The upper M5 bolt of each landing leg on a drone clamps an aluminium fork to a nylon frame, and pulls with 2,700 N in a hard landing. Nylon creeps, so something must carry the bolt's preload past it and spread the pull. The frame is 12 mm thick at the bolt, with a hole of 8.3 mm and, on the bolt head's side, a round recess of 18.5 mm. The head is 8.5 mm across, and the bolt goes on into a thread in the fork. With two legs to an aircraft, 80 pieces are needed a year.

A flanged sleeve does both jobs. Its 12 mm shank passes through the nylon and stands on the fork, so the preload runs from metal to metal. The flange takes the landing's pull: at 18 mm across it bears on 200 mm² of nylon, which gives 13 MPa. A 12 mm flange would leave only 59 mm² and 46 MPa, about where nylon yields. It is 3 mm thick: as a round plate held at the edge of the bolt's head, it bends with about 140 MPa in a hard landing, and 6061-T6 yields at 276 MPa. At 2 mm it would bend with about 320 MPa, and yield. An M5 x 25 still reaches 10 mm into the fork, twice its diameter.

The shank is 7.98 mm across with a 5.3 mm bore for the bolt. That leaves 28 mm² of aluminium, so a preload of 3 kN gives 107 MPa, which 6061-T6 bears easily. A chamfer of 0.3 mm helps it into the hole. Everything is round about one axis, so it is turned, drilled and parted off in one chucking.

The model, in CadQuery:

```python
"""Fork sleeve."""

import cadquery as cq

SLEEVE_D = 7.98
SLEEVE_BORE = 5.3
SLEEVE_EDGE = 0.3
FORK_SLEEVE = (18, 3, 12)


def sleeve(flange, thickness, length):
    """Takes a bolt's preload through the nylon; its origin lies under the flange."""
    return (
        cq.Workplane("XY")
        .circle(flange / 2)
        .extrude(thickness)
        .faces("<Z")
        .workplane()
        .circle(SLEEVE_D / 2)
        .extrude(length)
        .faces("<Z")
        .edges()
        .chamfer(SLEEVE_EDGE)
        .faces(">Z")
        .workplane()
        .hole(SLEEVE_BORE)
    )


result = sleeve(*FORK_SLEEVE)
```
